- Seals the joint between the two plastic shells of a hand-held robot pendant, IP54 against coolant mist.
- The back shell has a rebate 2 mm deep inside a thin lip. Datum: middle of the pendant's lower edge.
- The lip's inside line runs through (±149, 1), (±149, 207.3) and (±81.9, 230) mm. The two upper corners are rounded to 79 mm, the other four to 15 mm.
- The rebate's floor is 2 mm wide; inside it the shell is open.
- Six screw posts stand inside, the nearest reaching to 142 mm from the centre line.
- The front shell closes flat on the lip. Its six small tapping screws bite in plastic, so the closing force must stay low.
- It must survive opening for repair.
- 200 a year.

Small screws in plastic rule out solid rubber, which would bow the shells between them. Closed-cell nitrile foam gives way easily and still keeps mist out.

The ring is 3 mm thick in a 2 mm rebate, so closing the shells squeezes it by a third. The lip then meets the front shell and stops the squeeze there, however hard the screws are turned.

Its outer edge follows the lip with 0.1 mm of play, so it drops in without stretching. The ring is 2.9 mm wide: 1.9 mm lies on the rebate's floor, and the last millimetre overhangs inward. That makes the strip easier to handle than one cut to the floor's width, and it still clears the nearest post by 4 mm.

I cut it in one piece from sheet by water jet. A laser is ruled out: closed-cell nitrile foam is usually blended with PVC, which gives off hydrogen chloride under the beam, and that harms both the operator and the machine. A strip laid round the edge would need a butt joint, which is where mist gets in, and 200 a year don't call for a die.

The part in OpenSCAD (millimetres):

```openscad
// Pendant gasket. Closed-cell foam, drawn free; the front shell squeezes it by a third

$fn = 360;

GASKET_T = 3;
PENDANT = [300, 231, 50];
PENDANT_WALL = 3;
PENDANT_SHOULDER = 208;
PENDANT_CROWN = 82;
PENDANT_LIP = 1;

eps = 0.01;

// Arc of radius r that rounds corner p, coming from a and going on to b, counterclockwise
function rounded_corner(a, p, b, r) =
    let (
        u = (a - p) / norm(a - p),
        v = (b - p) / norm(b - p),
        half = acos(u * v) / 2,
        centre = p + (u + v) / norm(u + v) * r / sin(half),
        spoke = p + u * r / tan(half) - centre,
        start = atan2(spoke[1], spoke[0]),
        turn = 180 - 2 * half,
        steps = ceil($fn * turn / 360)
    )
    [for (i = [0 : steps]) centre + r * [cos(start + turn * i / steps), sin(start + turn * i / steps)]];

module pendant_outline(inset = 0) {
    w = PENDANT[0];
    h = PENDANT[1];
    side = [
        [w / 2 - inset, inset],
        [w / 2 - inset, PENDANT_SHOULDER - 0.7 * inset],
        [PENDANT_CROWN - 0.15 * inset, h - inset]
    ];
    corners = concat(side, [for (i = [2 : -1 : 0]) [-side[i][0], side[i][1]]]);
    crown_r = 80 - inset;
    side_r = 16 - inset;
    radii = [side_r, side_r, crown_r, crown_r, side_r, side_r];

    polygon([
        for (i = [0 : 5])
            each rounded_corner(corners[(i + 5) % 6], corners[i], corners[(i + 1) % 6], radii[i])
    ]);
}

module seal() {
    difference() {
        linear_extrude(GASKET_T)
            pendant_outline(PENDANT_LIP + 0.1);
        translate([0, 0, -eps])
            linear_extrude(GASKET_T + 2 * eps)
                pendant_outline(PENDANT_WALL + 1);
    }
}

seal();
```
